Seven 38 mm rollers, 65 mm apart, carry cartons of up to 15 kg on a lifting platform; this part holds their rear ends. Heights count from the roller axes, y from the middle roller. Six axles end flat against it and are tapped M8. The middle one is a motor roller with a threaded 12 mm stub, 16 mm long, with two flats 10 mm apart; its cable leaves through the stub, and its 3 N m peak torque has to be held. Two arms 10 mm thick at y = ±97.5 mm carry the part in windows 7.5 mm wide, from −41 to +16.3 mm. They also carry the plate for the rollers' front ends, 355 mm clear of this one and welded on before the rollers go in. A 6 mm cross plate meets this part's inner face at y = −148.5 to −142.5 mm, from −41 to −23 mm. One per machine, 40 a year, in a damp hall.

The arms' windows call for a straight plate that threads through both. I take 6 mm 304, laser-cut and then welded to arms and cross plate. It spans −41 to +16 mm, so it fills the windows' height and stays 3 mm below the roller tops, where no carton catches on it. It is 430 mm long, 20 mm past the last roller axes.

Six holes of 9 mm take M8 screws into the axles. The motor roller gets a slot instead, open at the top, because its stub reaches 16 mm beyond the gap between the two welded plates and could not be brought into a closed hole. The roller drops in with the cable attached.

The slot is 10.2 mm wide and holds the stub by its flats. At 3 N m over flats 6.6 mm long the edges take about 450 N, which 6 mm of steel carries easily. The slot's floor lies 6 mm below the axis, so the stub rests at the same height as its neighbours.

The model, in CadQuery:

```python
"""Rear platform side."""

import cadquery as cq

ROLLER_PITCH = 65
AXLE_D = 12
LIFT_ZONE = 7
MOTOR_ROLLER = 3
STUB_FLATS = 10
LIFT_ROLLER_Y = [(k - (LIFT_ZONE - 1) / 2) * ROLLER_PITCH for k in range(LIFT_ZONE)]
PLATFORM_HALF, PLATFORM_T, PLATFORM_Z = 215, 6, (-41, 16)
CLEAR = {4: 4.5, 5: 5.5, 6: 6.6, 8: 9, 10: 11, 12: 13.5, 14: 15.5, 16: 17.5}


def motor_seat(thickness, top):
    """An open slot that holds a motor roller's stub by its flats."""
    height = top + AXLE_D / 2
    return (
        cq.Workplane("XY", origin=(0, 0, -AXLE_D / 2))
        .box(thickness, STUB_FLATS + 0.2, height, centered=(True, True, False))
    )


side = (
    cq.Workplane("XY", origin=(0, 0, PLATFORM_Z[0]))
    .box(PLATFORM_T, 2 * PLATFORM_HALF, PLATFORM_Z[1] - PLATFORM_Z[0], centered=(True, True, False))
    .edges("|X")
    .fillet(4)
)

holes = (
    cq.Workplane("YZ")
    .pushPoints([(y, 0) for k, y in enumerate(LIFT_ROLLER_Y) if k != MOTOR_ROLLER])
    .circle(CLEAR[8] / 2)
    .extrude(PLATFORM_T, both=True)
)

result = side.cut(holes).cut(motor_seat(PLATFORM_T, PLATFORM_Z[1]))
```
